- Closes the rear end of a soft air actuator in a pipe robot and lets its air in. 15 a year.
- Datum: inner face of the end disk, z = 0, outward positive, on the actuator's axis.
- Actuator: silicone tube, 8 mm bore and 10 mm outside, in a nylon sleeve 0.7 mm thick. Both must be held and the tube sealed.
- End disk, z = 0 to 6: 11 mm bore, opening to a pocket 15 mm across in its last 2 mm.
- Clamp plate, z = 6 to 9: 11 mm bore, with a 90-degree countersink to 14.8 mm facing the disk. Screws draw the two together.
- Air tube, 4 mm outside and 2.5 mm bore, arrives in line from outside. A holder plate stands at z = 24.
- Loads: 500 kPa, which pushes outward with about 49 N; up to 49 N of pull on the air tube.
- Wet surroundings.

The plug has to seal the tube, trap the sleeve and hold an air tube, all on one axis, so it is turned in one piece. Aluminium stands the wet and still carries a barb whose wall is only 0.4 mm at its tip.

The 8 mm shank fills the tube. In an 11 mm seat that leaves 1.5 mm for 1.7 mm of rubber and cloth, which are squeezed. A bead of 11.2 mm, wider than either seat, sits across the joint at z = 6. Its 45-degree flanks match the countersink, so air pressure wedges the hose tighter. A pull inward draws the bead against the disk's seat.

Outside, a 6 mm barb has three ridges of 3.5 mm, which stretch the air tube's bore by 40%. At 3 MPa on 54 mm² and a friction of 0.4 they hold about 65 N against 49; a pull test must confirm it. A 1.6 mm passage runs through, and the shank's inner end is chamfered 0.5 mm to enter the hose.

The part in FreeCAD (millimetres):

```python
"""Ported plug."""

import FreeCAD as App
import Part
from FreeCAD import Vector

BEAD_D = 11.2
BEAD_LAND = 0.4
DISK_T = 6
PLUG_D, PLUG_NOSE, PLUG_CHAMFER, PORTED_END = 8, 1, 0.5, 8.5  # inside the hose
NIPPLE_D, NIPPLE_BARB_D, NIPPLE_TIP_D, NIPPLE_LENGTH, NIPPLE_BORE, NIPPLE_RIDGES = 2.9, 3.5, 2.4, 6, 1.6, (1, 2.5, 4)  # inside the air tubes


def half_section(points):
    corners = [Vector(x, 0, z) for x, z in points]
    return Part.Face(Part.makePolygon(corners + corners[:1]))


def bead(radius):
    """(height, radius) of a plug's bead."""
    rise = (BEAD_D - PLUG_D) / 2
    foot, top = BEAD_LAND / 2 + rise, BEAD_LAND / 2
    return [(DISK_T - foot, radius), (DISK_T - top, radius + rise), (DISK_T + top, radius + rise), (DISK_T + foot, radius)]


def plug_outline(end):
    r = PLUG_D / 2
    rows = [(-PLUG_NOSE, r - PLUG_CHAMFER), (PLUG_CHAMFER - PLUG_NOSE, r), *bead(r), (end - PLUG_CHAMFER, r), (end, r - PLUG_CHAMFER)]
    return [(radius, z) for z, radius in rows]


def nipple_outline(start):
    """A barb of three ridges for 4 x 2.5 air tube, from its root to its tip."""
    shank, crest = NIPPLE_D / 2, NIPPLE_BARB_D / 2
    ridges = [row for z in NIPPLE_RIDGES for row in ((shank, start + z - (crest - shank)), (crest, start + z))]
    return [(shank, start), *ridges, (NIPPLE_TIP_D / 2, start + NIPPLE_LENGTH)]


bore = NIPPLE_BORE / 2
section = half_section([(bore, -PLUG_NOSE), *plug_outline(PORTED_END), *nipple_outline(PORTED_END), (bore, PORTED_END + NIPPLE_LENGTH)])
plug = section.revolve(Vector(0, 0, 0), Vector(0, 0, 1), 360)

result = plug
Part.show(result)
```
